On each side of a rocking chair, a stretcher low down ties the turned front leg to the rear post; 600 are needed a year. Along its axis the wood of leg and post is 379 mm apart. Both have a round socket on that axis, 15 mm across and 20.9 mm deep. If the sitter pushes the top of the back with 300 N and nothing else helps, the post turns about the seat and loads this stretcher with about 440 N along its length, in either direction. It is glued in heated rooms' changing air and can hardly be seen from the front.

A plain rod is enough here, since it hardly shows from the front and the load runs along it. Maple dowel rod of 16 mm is cut off, and only its ends are turned. Over 379 mm such a rod buckles at roughly 2,600 N, six times the load.

The ends narrow over 4 mm to pins of 14.9 mm, which leaves 0.1 mm in the socket for glue. The whole piece is 418 mm long, so each pin enters about 20 mm and stops 1 mm short of the bottom, where surplus glue collects. The glued surface of a pin is about 930 mm², so 440 N shears it with 0.5 MPa.

There is no hard shoulder. The tapers end about 1 mm short of the wood, so the rod needs no fitting to the round leg or the flat post. A 1 mm lead-in helps both ends to start.

The model, in CadQuery:

```python
"""Lower stretcher."""

from math import cos, radians, sin, sqrt
import cadquery as cq

PLAY = 0.1
SEAT_H = 360
SEAT_T = 22
SEAT_Z = SEAT_H - SEAT_T
POST_W, POST_D, POST_Y, SPAN = 25, 35, 405, 363
POST_X = (SPAN + POST_W) / 2
REAR_LEG_R = 1300
POST_TIP = 30
LEG_X, LEG_Y, SPLAY, LEG_RAKE, FOOT_Z = 198, 33, 3, 3.5, 63
LEG_D, ROD_D = 38, 16
PIN_D, SIDE_PIN_L, TAPER_L = 15, 21, 4  # ends of the stretchers
SIDE_Z = (246, 154)
LEG_TOP = cq.Vector(LEG_X, LEG_Y, SEAT_Z)
UP_LEG = cq.Vector(
    -sin(radians(SPLAY)),
    sin(radians(LEG_RAKE)) * cos(radians(SPLAY)),
    cos(radians(LEG_RAKE)) * cos(radians(SPLAY)),
)


def on_leg(z):
    """The front leg's axis at a height."""
    return LEG_TOP + UP_LEG * ((z - SEAT_Z) / UP_LEG.z)


def on_post(z):
    """The middle of the post's tapering leg at a height."""
    depth = POST_D + (POST_TIP - POST_D) * ((SEAT_Z - z) / (SEAT_Z - FOOT_Z)) ** 2
    return cq.Vector(POST_X, POST_Y + REAR_LEG_R - sqrt(REAR_LEG_R**2 - (SEAT_Z - z) ** 2) + depth / 2, z)


def pin_rows(shoulder, d, length):
    """A round tenon with a lead-in."""
    return [(shoulder, d - PLAY), (shoulder + length - 1, d - PLAY), (shoulder + length, d - PLAY - 2)]


def rod_rows(length, pin):
    """The rows of a whole turning, height and diameter, with a pin at each end."""
    half = [(length / 2 - TAPER_L, ROD_D), *pin_rows(length / 2, PIN_D, pin)]
    return [(-z, d) for z, d in reversed(half)] + half


lower_z = SIDE_Z[1]
length = (on_post(lower_z) - on_leg(lower_z)).Length - LEG_D / 2 - POST_D / 2
rows = rod_rows(length, SIDE_PIN_L)

result = (
    cq.Workplane("XZ")
    .polyline([(0, rows[0][0]), *[(d / 2, z) for z, d in rows], (0, rows[-1][0])])
    .close()
    .revolve(360, (0, 0, 0), (0, 1, 0))
)
```
